Two bucket seats side by side rest their front ends on one cross beam, 100 of which are made a year for an open vehicle. From its middle, the seat slides' M8 studs pass down through it at 50 and 500 mm to each side, with nuts below; upright struts support it from beneath at 188 mm, and legs of 30 mm square tube, leaning outward by 25°, at 543 mm. Over a hard bump each stud presses down with 770 N. The ends stay within reach of hands, and there is free room to 640 mm on each side.

The worst bending is between the struts: 770 N at 138 mm from a strut gives up to 106 Nm. Square tube of 30 x 30 x 2 mm takes it. At the stud holes, which cut the top and bottom walls, the stress is about 90 MPa with the holes counted as empty. Stainless 304 needs no paint outdoors.

A 30 mm section also matches the legs, so their faces line up for welding. A leg cut at 25° is 33 mm long where it meets the beam, and reaches to 560 mm from the middle. The beam ends at 562 mm, 1,124 mm in all, just past that joint.

The four upright holes are 12.1 mm, for spacer tubes of 12 mm that are welded in. The nuts can then be pulled tight without crushing the 2 mm walls.

The tube is sawn and drilled. Its open ends have their edges broken by 0.3 mm.

CAD program (FreeCAD, mm):

```python
"""Seat beam."""

import FreeCAD as App
import Part
from FreeCAD import Vector

X = Vector(1, 0, 0)
Z = Vector(0, 0, 1)
BOTH = (-1, 1)
EDGE_BREAK = 0.3  # brushed on the cut edges of pieces that a hand meets and that are too large for the tumbler
CRUSH_TUBE = {8: (12, 1.5), 12: (18, 2.5)}  # welded in and dressed flush where a bolt of that thread passes through a hollow section
CRUSH_HOLE = {d: outside + 0.1 for d, (outside, _) in CRUSH_TUBE.items()}
PLATE = 2
SEAT_X = 275
SLIDE_X = 225
SEAT_TUBE = 30
SEAT_BEAM_X = 562


def pegs(d, points, way, long):
    """Cylinders that start at the points and run along way."""
    return [Part.makeCylinder(d / 2, long, Vector(*p), way) for p in points]


def holes(piece, d, points, way, deep):
    return piece.cut(pegs(d, points, way, deep))


def rounded_bar(wide, high, radius, x0, x1):
    """Rectangular bar along x with rounded long edges."""
    bar = Part.makeBox(x1 - x0, wide, high, Vector(x0, -wide / 2, -high / 2))
    long_edges = [e for e in bar.Edges if abs(e.CenterOfMass.x - (x0 + x1) / 2) < 1e-4]
    return bar.makeFillet(radius, long_edges)


def box_tube(wide, high, wall, x0, x1):
    """Rectangular tube along x."""
    outside = rounded_bar(wide, high, wall + 1, x0, x1)
    inside = rounded_bar(wide - 2 * wall, high - 2 * wall, 1, x0, x1)
    return outside.cut(inside)


def break_edges(piece, broken, axis=Z):
    """Chamfers the cut edges on both faces of a plate, or on both ends of a tube."""
    faces = [f for f in piece.Faces
             if isinstance(f.Surface, Part.Plane) and abs(f.Surface.Axis.dot(axis)) > 0.9999]
    return piece.makeChamfer(broken, [e for f in faces for e in f.Edges])


SLIDES_X = [side * SEAT_X + hand * SLIDE_X for side in BOTH for hand in BOTH]

beam = box_tube(SEAT_TUBE, SEAT_TUBE, PLATE, -SEAT_BEAM_X, SEAT_BEAM_X)
beam = holes(beam, CRUSH_HOLE[8], [(x, 0, -SEAT_TUBE / 2) for x in SLIDES_X], Z, SEAT_TUBE)
beam = break_edges(beam, EDGE_BREAK, X)

result = beam
Part.show(result)
```
